When the driver of a kart brakes, a 20 mm pivot sleeve turns and this lever, fixed to it, must push the brake cylinder's rod backward. The datum is the sleeve's axis. The rod moves in a straight level line 30 mm below it, from 9 mm ahead to 9 mm behind, and resists with up to 700 N. It ends in a fork with a 6 mm gap and an M6 cross bolt. At rest a spring holds the lever against an upright wall, whose rear face is 22 mm ahead of the datum and whose top is 22 mm below it. A floor lies 45 mm below the datum. The place is muddy. Yearly need: 2,000.

The fork's bolt moves in a straight line, but any point on the lever moves in an arc. The bolt's distance from the pivot changes from 31.3 mm at the ends of the stroke to 30.0 mm in the middle. A round hole would jam, so the bolt rides in a slot, 6.2 mm wide, with 2.5 mm of extra length along the radius.

The lever is laser cut from 5 mm S355 plate, which leaves 0.5 mm each side in the fork. The bolt bears on it with 700 / (6 × 5) = 23 MPa.

The same plate is also the stop. Its front edge has a flat toe that meets the wall squarely at rest, so no separate stop is needed. The toe's lower corner is rounded and swings past the floor with more than 1 mm to spare.

Round the sleeve the plate has a 16 mm radius, which leaves nearly 6 mm for the weld. It is powder coated with the pedal, but the slot is masked: a coat of up to 0.1 mm on each flank could take up all of the bolt's 0.2 mm of play and jam it. The bare slot is greased at assembly against rust.

The part in OpenSCAD (millimetres):

```openscad
// Brake lever. X backward, Y up. Its toe rests on the box's front wall; the clevis bolt rides in the slot.

$fn = 96;

PLATE_T = 5;
BOX_T = 4;
LEVER = 30;
PEDAL_TUBE = 20;
PEDAL_HUB_R = 16;
STROKE = 18;

BOX_FRONT = -26;
LEVER_SWING = atan2(STROKE / 2, LEVER);  // to each side of plumb

toe = BOX_FRONT + BOX_T;

// Arc that rounds the convex corner p between its neighbours a and b, counterclockwise
function fillet(a, p, b, r) =
    let (
        u = (a - p) / norm(a - p),
        v = (b - p) / norm(b - p),
        half = acos(u * v) / 2,
        c = p + (u + v) / norm(u + v) * r / sin(half),
        start = atan2(-u[1], -u[0]) - 90,
        sweep = 180 - 2 * half,
        n = ceil($fn * sweep / 360)
    )
    [for (i = [0:n]) c + r * [cos(start + sweep * i / n), sin(start + sweep * i / n)]];

module arm() {
    toe_top = [toe, -LEVER + 4];
    toe_bottom = [toe, -LEVER - 8];
    heel = [-4, -LEVER - 11];
    neck = [2, -LEVER + 9];

    polygon(concat(
        fillet(toe_top, toe_bottom, heel, 3),
        fillet(toe_bottom, heel, neck, 3),
        [neck, [13, -8], [-15, 4], toe_top]
    ));
}

module hub() {
    circle(r = PEDAL_HUB_R);
}

module bore() {
    circle(d = PEDAL_TUBE + 0.3);
}

// Mask the slot for powder coating and grease it at assembly: the bolt has only 0.2 mm of play
module slot() {
    rotate(-90 - LEVER_SWING)
        translate([LEVER + 0.7, 0])
            hull()
                for (x = [-2.5 / 2, 2.5 / 2])
                    translate([x, 0])
                        circle(d = 6.2);
}

linear_extrude(height = PLATE_T)
    difference() {
        union() {
            arm();
            hub();
        }
        bore();
        slot();
    }
```
